Top cover for a 28 g toy quadcopter, 200,000 a year. Datum: the craft's centre on the floor, nose to -x, z up, in mm.
- Cover the electronics: parts up to z = 24.7, and an antenna wire rising to about z = 29 within 3 mm of the centre line.
- Leave four rotor guards open: radius 18.5 about (±24, ±24), lip at z = 23.5.
- Sit on four bridges with tops at z = 21.5, about 22 from the centre in front, 29 behind and 24 at each side.
- Latch without tools under the guards' walls, whose undersides are at z = 14.8, at (-19.5, ±5.9) and (5.5, ±21.4).
- Hold down four round sensor collars, 5.7 across, axes at z = 17.8, centred 23.9 in front, 31.2 behind and 25.8 at each side.
- Stay within 100 x 100 in plan and below z = 40.
- Survive falls from 1 m. Look like a small aircraft.

The cover has to be stiff, light and quick to fit, so it is a 0.9 mm ABS shell, injection moulded and parted on its rim at z = 21.5, where it sits on the bridges. Its plan follows the guards with 0.2 mm of gap, and the skirt leans in 1.5° to leave the mould.

Four hooks hang from the rim beside the guards. Each barb catches 0.4 mm under the wall, with 0.2 mm of play in height. The leg is 6.9 mm long to the barb and 0.9 mm thick at the root, so snapping in strains it 3 x 0.9 x 0.4 / (2 x 6.9²) = 1.1 %, which ABS takes. The cavity reaches down beside each hook to form the top of the barb, so no slide is needed.

Four ribs, 2.4 mm wide, end 0.1 mm above the collars and keep them seated.

The eyes and tail brows are drafted 3° below their widest line, so they draw too. Crest, wing panels and fins are styling.

CAD program (build123d, mm):

```python
"""Canopy."""

import functools
import math
from build123d import *

ROTOR = 24  # each rotor axis from the centre, along x and y
RING_R = 18.5
FRONT_RING = dict(wall=(170, 279), recess=(175, 275), ribs=(196, 213, 221, 232, 253), ramps=((171, 177), (274, 266)), hook=256)
REAR_RING = dict(wall=(146, 282), recess=(149, 275), ribs=(169, 190, 213, 221, 244, 267), ramps=((156, 166),), hook=188)
LAMP_FLANGE_H = 1
COLLAR_D = 5.7
COLLAR_H = 1
EYE_Z, SEAT_PLAY, POCKET_PLAY = 17.8, 0.2, 0.25
SADDLES = {"front": (180, 22.1), "right": (90, 24), "rear": (0, 29.4), "left": (270, 24)}  # way it looks, back of its pocket
POCKET_L = LAMP_FLANGE_H + COLLAR_H + 2 * POCKET_PLAY
RIM_Z, LOFT_Z, SHELL, RING_GAP, SKIRT_DRAFT = 21.5, 20.5, 0.9, 0.2, 1.5
BODY = [(-32.4, 0.5, 23.2), (-31.6, 2, 25.2), (-30, 3.6, 26.5), (-27, 5.1, 27.4), (-24, 5.9, 28), (-20, 6.6, 28.9), (-15, 8.3, 30.1),
        (-10, 10.5, 31.2), (-5, 12.6, 32.3), (0, 13.9, 33.1), (3.5, 13.9, 33.3), (8, 12.1, 32.9), (13, 9.4, 31.8), (17, 7.6, 30.5),
        (20, 6.4, 29.1), (23, 4.6, 27.3)]  # x, half width, height of the spine
TAIL = [(13, 5.2, 29.9), (19.7, 6.4, 29.3), (24, 6.6, 28.8), (30, 6, 28.1), (35, 4.6, 27.4), (38.5, 3.3, 26.7), (40.3, 2.1, 25.9),
        (41.2, 1.1, 25.1), (41.5, 0.4, 24.4)]
BROW = [(28.5, 4.2, 25.6, 0.3), (30.5, 3.6, 25.9, 0.95), (33.5, 2.8, 25.9, 1.1), (36.5, 2, 25.7, 1), (39.5, 1.1, 25.2, 0.3)]  # x, y, z, radius
CHIN, CHIN_TOP, CHIN_DRAFT = [(-32.75, 0), (-32.1, 1.6), (-30.1, 3.75), (-27, 5.3), (-24, 6.2)], 23.3, 6
WING = [(5, -14, 27.6), (8, -14.4, 27.7), (10, -12.5, 27.7), (12, -10.6, 27.6), (15, -8.4, 27.5), (18, -7, 27.3), (21, -6.2, 26.9),
        (25, -5.9, 26.2), (30, -5, 25.1), (35.5, -3, 23.9)]  # y, leading edge, height of the crown
WING_CROWN_X, WING_BACK_X, WING_DROOP = 2, 13, 0.9
PLAN = [(-36, 8), (-8, 24.5), (0.6, 35.2), (24, 35.2), (24, 7.2), (43, 0.9)]  # the rim where it is straight
TIP_AT, TIP_R = (3.6, 50.6), 17  # the hollow end of a wing
PANEL = [(0.6, 34.6), (-2, 29), (-3.1, 24), (-3, 19.4), (-2.2, 18.6), (-1, 19.9), (1.3, 24.6), (4.5, 29.5), (8.6, 34.6)]
PANEL_H = 0.45
SCOOP_AT, SCOOP_R, SCOOP_Z, SCOOP_DRAFT = (16.3, 19), 13.8, 26.5, 15
CRESCENT = [(18.3, 23.2), (19.6, 25.2), (21.5, 26.5), (24.5, 26.9)]  # radius from the rear rotor, height
FINS = [[(5.1, 22.3), (3.2, 17.3), (4.8, 20.2)], [(7.2, 17), (5.7, 11.8), (7.3, 14.9)]]
FIN_ROOTS = [[(4.3, 19.3), (4.9, 21.6), (6.5, 21.6), (6.5, 18.8)], [(6.7, 14.2), (7.1, 16.3), (8.5, 16.6), (9.3, 14.6)]]
STUD_AT, STUD_D, STUD_HOLE, FIN_H = (3.9, 15.2), 1.6, 0.7, 0.4
CREST_FRONT, CREST_BACK, CREST_SIDE, CREST_PEAK = (0.5, 33.4), (14.3, 31.8), (8.3, 2.9), (8.6, 34.8)
CREST_SHARE = 0.85  # of its plinth
EYE = [(-29.9, 1.9, 24.6, 0.3), (-29.2, 2.2, 24.7, 1.1), (-27.5, 2.7, 25, 1.6), (-25, 3.2, 25.3, 1.5), (-22, 3.9, 25.5, 1), (-18.5, 4.7, 25.8, 0.3)]
BLISTER_DRAFT, BLISTER_DROP = 3, 2.3
HOOK_ARC, HOOK_TAPER, HOOK_BARB, HOOK_L, HOOK_PLAY, CATCH_Z = 8, 3, 0.4, 1, 0.2, 14.8
HOOK_FACE, BARB_TOP = RING_R + RING_GAP, CATCH_Z - HOOK_PLAY
KEEPER_W = 2.4
tan = lambda degrees: math.tan(math.radians(degrees))


def polar(radius, degrees, z=0.0):
    return Vector(radius * math.cos(math.radians(degrees)), radius * math.sin(math.radians(degrees)), z)


def radial(degrees):
    """The upright plane through the z axis: its x is the radius, its y the height."""
    return Plane(origin=(0, 0, 0), x_dir=polar(1, degrees), z_dir=polar(1, degrees - 90))


def faired(rows, count):
    """Rows at even steps on curves that pass through the given ones and never overshoot them."""
    steps = [math.dist(a, b) for a, b in zip(rows, rows[1:])]
    rates = [[(v - u) / h for u, v in zip(a, b)] for a, b, h in zip(rows, rows[1:], steps)]
    slopes = [rates[0], *([2 * p * q / (p + q) if p * q > 0 else 0 for p, q in zip(a, b)] for a, b in zip(rates, rates[1:])), rates[-1]]
    out = []
    for i in range(count):
        s, k = i * sum(steps) / (count - 1), 0
        while k < len(steps) - 1 and s > steps[k]:
            s, k = s - steps[k], k + 1
        t, h = s / steps[k], steps[k]
        out.append([(1 + 2 * t) * (1 - t) ** 2 * a + t * (1 - t) ** 2 * h * p + t * t * (3 - 2 * t) * b + t * t * (t - 1) * h * q
                    for a, b, p, q in zip(rows[k], rows[k + 1], slopes[k], slopes[k + 1])])
    return out


def turned(points, arcs=(), start=0, end=360):
    """A profile of (radius, z) turned about z. The points listed in arcs are the middles of arcs."""
    with BuildPart() as part:
        with BuildSketch(radial(start)):
            with BuildLine():
                for k, point in enumerate(points):
                    after = points[(k + 1) % len(points)]
                    if k in arcs:
                        ThreePointArc(points[k - 1], point, after)
                    elif k + 1 not in arcs:
                        Line(point, after)
            make_face()
        revolve(axis=Axis.Z, revolution_arc=end - start)
    return part.part


def prism(points, z0, z1, taper=0):
    """An outline in plan, drawn from z0 to z1; a positive taper narrows it on the way."""
    with BuildPart() as part:
        with BuildSketch(Plane.XY.offset(z0)):
            Polygon(*points, align=None)
        extrude(amount=z1 - z0, taper=taper)
    return part.part


def block(x0, x1, y0, y1, z0, z1, taper=0):
    return prism([(x0, y0), (x1, y0), (x1, y1), (x0, y1)], z0, z1, taper)


def sector(start, end, z0, z1, taper):
    """A slice of cake about z whose sides lean in by taper from z0 to z1."""
    return prism([(0, 0), *(tuple(polar(30, start + (end - start) * k / 3))[:2] for k in range(4))], z0, z1, taper)


def both_sides(shape):
    return [shape, shape.mirror(Plane.XZ)]


def at_rotors(rear, front=None):
    """A feature of the rear right ring, about its own axis, put at all four rotors."""
    place = Pos(ROTOR, ROTOR)
    return both_sides(place * rear) + both_sides((place * (front or rear)).mirror(Plane.YZ))


def saddle_places():
    return [Rot(Z=way) * Pos(back, 0) for way, back in SADDLES.values()]


def inset(rows, wall, ways):
    """The rows of the room inside: each column moves by the wall, more where the outline is steep."""
    if not wall:
        return rows
    out = []
    for k, row in enumerate(rows):
        a, b = rows[max(k - 1, 0)], rows[min(k + 1, len(rows) - 1)]
        out.append([row[0], *(row[i] + way * wall * math.hypot(1, (b[i] - a[i]) / (b[0] - a[0])) for i, way in enumerate(ways, 1))])
    return out


def hull(rows, wall, shoulder):
    """A loft along x through arches that meet in a crease on the spine."""
    rows = [row for row in inset(rows, wall, (-1, -1.02)) if row[1] > 0.3]
    sections = []
    for x, half, top in faired(rows, 26):
        high = top - LOFT_Z
        arch = [(half, LOFT_Z), (0.96 * half, LOFT_Z + shoulder * high), (0.7 * half, top - 0.16 * half), (0, top)]
        sections.append(Wire([Edge.make_bezier(*[(x, y, z) for y, z in arch]), Edge.make_bezier(*[(x, -y, z) for y, z in arch[::-1]]),
                              Edge.make_line((x, -half, LOFT_Z), (x, half, LOFT_Z))]))
    return Solid.make_loft(sections)


def wing(wall):
    """The right wing, before its plan is cut: a loft along y with a round leading edge."""
    sections = []
    for y, front, top in faired(inset(WING, wall, (1, -1)), 14):
        nose = [(front, LOFT_Z - 0.3), (front + 0.3, (LOFT_Z + top) / 2 + 0.3), (front + 0.42 * (WING_CROWN_X - front), top), (WING_CROWN_X, top)]
        back = [(WING_CROWN_X, top), (WING_CROWN_X + 4, top), (WING_BACK_X - wall, top - WING_DROOP)]
        ends = [back[-1], (WING_BACK_X - wall, LOFT_Z - 0.3), nose[0]]
        put = lambda points: [(x, y, z) for x, z in points]
        sections.append(Wire([Edge.make_bezier(*put(nose)), Edge.make_bezier(*put(back)), Edge.make_line(*put(ends[:2])), Edge.make_line(*put(ends[1:]))]))
    return Solid.make_loft(sections)


def funnel(at, radius, z, draft):
    """A cone that has this radius at height z and opens upward."""
    z0, z1 = LOFT_Z - 2, CREST_PEAK[1] + 2
    return Pos(*at) * turned([(0, z0), (radius + (z0 - z) * tan(draft), z0), (radius + (z1 - z) * tan(draft), z1), (0, z1)])


def plan(wall):
    """All that lies inside the rim seen from above: between the rings, the wings' ends and the tail's taper."""
    base = RIM_Z - (0.5 if wall else 0)
    with BuildPart() as part:
        with BuildSketch(Plane.XY.offset(base)):
            Polygon(*[(x, -y) for x, y in PLAN], *PLAN[::-1], align=None)
            if wall:
                offset(amount=-wall, kind=Kind.INTERSECTION)
        extrude(amount=CREST_PEAK[1] + 1 - base, taper=SKIRT_DRAFT)
        add(at_rotors(funnel((0, 0), RING_R + RING_GAP + wall, RIM_Z, SKIRT_DRAFT)), mode=Mode.SUBTRACT)
        add(both_sides(funnel(TIP_AT, TIP_R + wall, RIM_Z, SKIRT_DRAFT)), mode=Mode.SUBTRACT)
    return part.part


def crescent_dome(drop):
    """The rounded shoulder round the right rear ring, lowered by drop."""
    with BuildPart() as part:
        with BuildSketch(radial(130)):
            with BuildLine():
                crown = [(r + drop * 0.7 * (1 - k / 3), z - drop * (0.6 + 0.4 * k / 3)) for k, (r, z) in enumerate(CRESCENT)]
                Spline(crown)
                Polyline(crown[-1], (28, crown[-1][1]), (28, LOFT_Z - 3), (crown[0][0], LOFT_Z - 3), crown[0])
            make_face()
        revolve(axis=Axis.Z, revolution_arc=160)
    return Pos(ROTOR, ROTOR) * part.part


def scoop(wall):
    """The hollow behind the right wing, whose floor is the crescent."""
    return funnel(SCOOP_AT, SCOOP_R + wall * 1.05, SCOOP_Z, SCOOP_DRAFT) - crescent_dome(wall * 1.1)


def crest():
    """A diamond with a low upright edge, and a smaller pyramid on it."""
    (x0, z0), (x1, z1), (xs, ys) = CREST_FRONT, CREST_BACK, CREST_SIDE
    middle = Vector(xs, 0, z0 + (z1 - z0) * (xs - x0) / (x1 - x0))
    corners = [Vector(x0, 0, z0), middle - (0, ys, 0), Vector(x1, 0, z1), middle + (0, ys, 0)]
    foot = Wire.make_polygon([middle + (corner - middle) * CREST_SHARE for corner in corners])
    return Solid.make_loft([foot, Vertex(CREST_PEAK[0], 0, CREST_PEAK[1])], ruled=True) + Solid.extrude(Face(Wire.make_polygon(corners)), (0, 0, -1.2))


def blister(rows):
    """An eye or a brow: round on top, and drafted from its widest line down into the flank, so that the cavity draws off it."""
    sections = []
    for x, y, z, r in faired(rows, 12):
        arch = [Vector(x, y + p.X, z + p.Y) for p in (polar(r, angle) for angle in (BLISTER_DRAFT, 90, 180 - BLISTER_DRAFT))]
        feet = [end + (0, side * BLISTER_DROP * tan(BLISTER_DRAFT), -BLISTER_DROP) for end, side in ((arch[2], -1), (arch[0], 1))]
        corners = [arch[2], *feet, arch[0]]
        sections.append(Wire([Edge.make_three_point_arc(*arch), *(Edge.make_line(a, b) for a, b in zip(corners, corners[1:]))]))
    return Solid.make_loft(sections)


def chin():
    """A band round the nose, whose upper edge is the seam under the eyes."""
    with BuildPart() as part:
        for z in (RIM_Z - 0.5, CHIN_TOP):
            lean = (z - RIM_Z) * tan(CHIN_DRAFT)
            right = [(x + lean * (1 - y / CHIN[-1][1]), y - lean * min(y / 2, 1)) for x, y in CHIN]
            with BuildSketch(Plane.XY.offset(z)):
                with BuildLine():
                    Spline([(x, -y) for x, y in right[:0:-1]] + right)
                    Line(right[-1], (right[-1][0], -right[-1][1]))
                make_face()
        loft()
    return part.part


def wing_panel():
    with BuildPart() as part:
        with BuildSketch(Plane.XY.offset(RIM_Z + 1)):
            with BuildLine():
                Spline(PANEL[:4])
                ThreePointArc(PANEL[3:6])
                Spline(PANEL[5:])
                Line(PANEL[-1], PANEL[0])
            make_face()
        extrude(amount=8)
        add(Pos(Z=PANEL_H) * wing(0), mode=Mode.INTERSECT)
    return part.part


def crescent_trim():
    """Two fins with their lower roots, and a hollow stud, on the right crescent."""
    with BuildPart() as part:
        with BuildSketch(Plane.XY.offset(RIM_Z + 1)):
            for a, b, c in FINS:
                with BuildLine():
                    Line(a, b)
                    ThreePointArc(b, c, a)
                make_face()
            with Locations(STUD_AT):
                Circle(STUD_D / 2)
                Circle(STUD_HOLE / 2, mode=Mode.SUBTRACT)
        extrude(amount=8)
        add(Pos(Z=FIN_H) * crescent_dome(0), mode=Mode.INTERSECT)
        add([prism(root[::-1], RIM_Z + 0.5, CREST_PEAK[1]) & (Pos(Z=FIN_H * 0.6) * crescent_dome(0)) for root in FIN_ROOTS])
    return part.part


@functools.cache
def canopy_body(wall):
    """The canopy as one solid; with a wall, the room inside it."""
    with BuildPart() as part:
        add(hull(BODY, wall, 0.6))
        add(hull(TAIL, wall, 0.72))
        add(both_sides(wing(wall)))
        add(both_sides(scoop(wall)), mode=Mode.SUBTRACT)
        if not wall:
            add(crest())
            add(both_sides(blister(EYE)))
            add(both_sides(blister(BROW)))
            add(chin())
            add(both_sides(wing_panel()))
            add(both_sides(crescent_trim()))
        add(plan(wall), mode=Mode.INTERSECT)
    return part.part


def at_hooks(profile):
    """A profile round a ring, cut to a hook's tapered width, at all four hooks."""
    return at_rotors(*(turned(profile, start=angle - HOOK_ARC, end=angle + HOOK_ARC)
                       & sector(angle - HOOK_ARC / 2, angle + HOOK_ARC / 2, BARB_TOP - HOOK_L, RIM_Z, -HOOK_TAPER)
                       for angle in (REAR_RING["hook"], FRONT_RING["hook"])))


def hooks():
    """Four legs beside the rings, whose barbs catch under the rings' walls."""
    barb, tip = RING_R + 0.05 - HOOK_BARB, BARB_TOP - HOOK_L
    return at_hooks([(HOOK_FACE, RIM_Z), (HOOK_FACE - 0.08, BARB_TOP), (barb, BARB_TOP), (barb, BARB_TOP - 0.2), (HOOK_FACE, tip),
                     (HOOK_FACE + SHELL - 0.15, tip), (HOOK_FACE + SHELL, RIM_Z)])


def keepers():
    """Ribs that hold the sleeves' collars down in their saddles."""
    tip = EYE_Z + COLLAR_D / 2 + SEAT_PLAY / 2
    rib = block(POCKET_L - SHELL - 0.2, POCKET_L - 0.3, -KEEPER_W / 2, KEEPER_W / 2, tip, CREST_PEAK[1], taper=-0.7)
    return [place * rib for place in saddle_places()]


def keeper_tips():
    return [rib.split(Plane.XY.offset(RIM_Z), Keep.BOTTOM) for rib in keepers()]


@functools.cache
def canopy_room():
    return canopy_body(SHELL) - keepers()


@functools.cache
def make_canopy():
    with BuildPart() as canopy:
        add(canopy_body(0))
        add(canopy_room(), mode=Mode.SUBTRACT)
        add(keeper_tips())
        add(hooks())
    return canopy.part


result = make_canopy()
```
